A capacitive probe, a 5 mm disc 1 mm thick, needs a conducting holder that surrounds it flush at the potential of its cable's screen and lets the 0.07 mm sensing gap be set and locked. Measured back from the probe's face, its 2.4 mm stem ends at 6 mm and is bonded in an alumina bush, 4 mm outside and 2.5 mm long, at 3.8 to 6.3 mm; a lead is soldered to the stem from below. The 17-4PH frame offers a 7 H7 bore, fully round from 3.9 mm to its end face at 8.9 mm, and an M2 set screw from below at 6.9 mm. The gap must hold from 10 to 40 °C, in 200 stages a year.

To keep the gap steady as the stage warms, the ring is of the frame's own steel, 17-4PH. It is turned with both bores in one chucking, so they are concentric, then lapped on its rim and gold plated over nickel for soldering.

The outside is 6.98 mm, so it slides in the 7 H7 bore until the set screw clamps it. That screw bears mostly on the solid rear end, behind the bush. At 8.8 mm long, the ring stays just inside the end face.

The front bore is 5.3 mm, which leaves 0.15 mm round the probe. Behind it a 4.1 mm bore takes the bush with a 0.05 mm bond line. A like one lies round the stem, so the probe can sit up to 0.1 mm off centre, which still leaves at least 0.05 mm round it. Just in front of the bush a 2.5 mm wide window is milled into the underside, where the iron reaches the stem. It starts 1.3 mm back, so the rim round the probe stays whole.

The model, in build123d:

```python
"""Guard ring. Its rim's face is at z = 0, level with the probe's; z runs back from there, and -y is down."""

from build123d import *

PROBE_D = 5
GUARD_D, GUARD_L, GUARD_GAP, GUARD_PLAY, GUARD_RIM, WINDOW_W, WINDOW_Y = 7, 8.8, 0.15, 0.02, 1.3, 2.5, 1
BUSH_D = 4
BUSH_L = 2.5
BOND = 0.05  # the epoxy lies round the bush and the stem, so its swelling leaves the sensing gap alone
BUSH_HOLE = BUSH_D + 2 * BOND
BUSH_Z = GUARD_RIM + WINDOW_W
UP = (Align.CENTER, Align.CENTER, Align.MIN)

# Its rim lies flush round the probe, at the potential of the probe's screen; it slides in the frame to set the gap
with BuildPart() as guard:
    Cylinder((GUARD_D - GUARD_PLAY) / 2, GUARD_L, align=UP)
    with Locations(Rot(X=180)):
        CounterBoreHole(BUSH_HOLE / 2, PROBE_D / 2 + GUARD_GAP, BUSH_Z, BUSH_Z + BUSH_L)
    with Locations((0, -WINDOW_Y, GUARD_RIM)):  # the probe's lead is soldered through this window
        Box(GUARD_D, GUARD_D, WINDOW_W, align=(Align.CENTER, Align.MAX, Align.MIN), mode=Mode.SUBTRACT)

result = guard.part
```
